Small control units of a robot sit together on a tray that is wired on the bench. Datum: the robot's centre; x runs outward, y rearward.
- Three posts with M5 threads carry it, at (185, 105), (301, 236) and (154, 364).
- Units with M4 screws from above: safety relay (180, 124) and (180, 236); radio (194, 285) and (282, 285); speaker (167, 274) and (167, 326); cover socket (300.8, 148) and (300.8, 200); cable clip (168, 108).
- A circuit board on M3 standoffs: x 212 and 272, y 125 and 225.
- Together they weigh under 1 kg.
- Room: x 142 to 318; just inside it the turntable's drive moves up and down. A moving motor cable needs the space inside x 156 free from y 135 to 172.
- Units must be changeable from above, with the tray in place.
- 300 a year.

Changing units from above rules out loose nuts underneath, so every unit screws into the tray itself. I make it a flat plate of 4 mm steel, which gives an M4 almost six turns of thread. For less than 1 kg on three posts it needs no folded edges.

Laser cutting suits 300 a year and makes the irregular outline free of charge. The plate runs from x 146 to 311 and tapers at the rear to reach the third post. Its corners are rounded by 8, so that they don't chafe cables.

Where the motor cable swings, the inner edge is cut back by 11, to x 157, with sloping ends. The cable clip's thread lies just ahead of that bay.

Nine M4 and four M3 threads are tapped after cutting. The three post holes are 5.5, with a little play for the posts' positions. The plate is zinc-plated.

The model, in CadQuery:

```python
"""Safety tray. It lies on the robot's right, so outward is -x here; its underside is at z = 0."""

import math
import cadquery as cq

HALF_W = 327
HEM = 76
DRAFT = 2
WALL = 3
TAPPED_T = 4  # sheet that carries threads M4
TRAY_POSTS = [(185, 105), (301, 236), (154, 364)]
RELAY = dict(l=100, w=45, h=42, holes=112)
RELAY_AT = (-180, 180)
RADIO, RADIO_AT = dict(l=76, w=56, h=26, holes=88), (-238, 285)
SPEAKER, SPEAKER_AT = dict(l=40, w=40, h=22, holes=52), (-167, 300)
IO_BOARD_AT = (-242, 175)
IO_BOARD_HOLES = (60, 100)
COVER_PLUG = (36, 40, 24)
COVER_FLOAT = 1
COVER_SOCKET = dict(l=36, w=22, h=30, holes=52)
REAR_PLUG_Y = 190
REAR_PLUG_Z = 169
TRAY_CLIP_AT = (-168, 108)
LOOP_BAY, LOOP_BAY_Y = 11, (117, 190)  # the safety tray is cut back where the turntable's motor cable swings: depth, and from where to where
CLEAR = {3: 3.4, 4: 4.5, 5: 5.5, 6: 6.6, 8: 9, 10: 11}


def cos(degrees):
    return math.cos(math.radians(degrees))


def tan(degrees):
    return math.tan(math.radians(degrees))


def ear_holes(at, unit, angle=0):
    place = cq.Location(cq.Vector(*at, 0), cq.Vector(0, 0, 1), angle)
    ears = [place * cq.Location(cq.Vector(x, 0, 0)) for x in (unit["holes"] / 2, -unit["holes"] / 2)]
    return [ear.toTuple()[0][:2] for ear in ears]


REAR_PLUG_X = WALL - HALF_W + (REAR_PLUG_Z - HEM) * tan(DRAFT) + COVER_PLUG[1] / 2 * cos(DRAFT)
REAR_SOCKET_AT = (round(REAR_PLUG_X, 1), REAR_PLUG_Y - COVER_FLOAT - COVER_SOCKET["h"] / 2)
TRAY_UNIT_SCREW_AT = [*ear_holes(RELAY_AT, RELAY, 90), *ear_holes(RADIO_AT, RADIO), *ear_holes(SPEAKER_AT, SPEAKER, 90), *ear_holes(REAR_SOCKET_AT, COVER_SOCKET, 90),
                      TRAY_CLIP_AT]
TRAY_OUTLINE = [(146, 90), (265, 90), (311, 125), (311, 270), (280, 336), (176, 336), (163, 373), (146, 373)]

edge, (front, rear) = TRAY_OUTLINE[0][0], LOOP_BAY_Y
bay = [(edge, rear), (edge + LOOP_BAY, rear - LOOP_BAY), (edge + LOOP_BAY, front + LOOP_BAY), (edge, front)]

result = (
    cq.Workplane("XY")
    .polyline([(-x, y) for x, y in TRAY_OUTLINE + bay])
    .close()
    .extrude(TAPPED_T)
    .edges("|Z")
    .fillet(8)
    .faces(">Z")
    .workplane(origin=(0, 0, 0))
    .pushPoints([(-x, y) for x, y in TRAY_POSTS])
    .hole(CLEAR[5])
    .faces(">Z")
    .workplane(origin=(0, 0, 0))
    .pushPoints(TRAY_UNIT_SCREW_AT)
    .hole(4)
    .faces(">Z")
    .workplane(origin=(*IO_BOARD_AT, 0))
    .rarray(*IO_BOARD_HOLES, 2, 2)
    .hole(3)
)
```
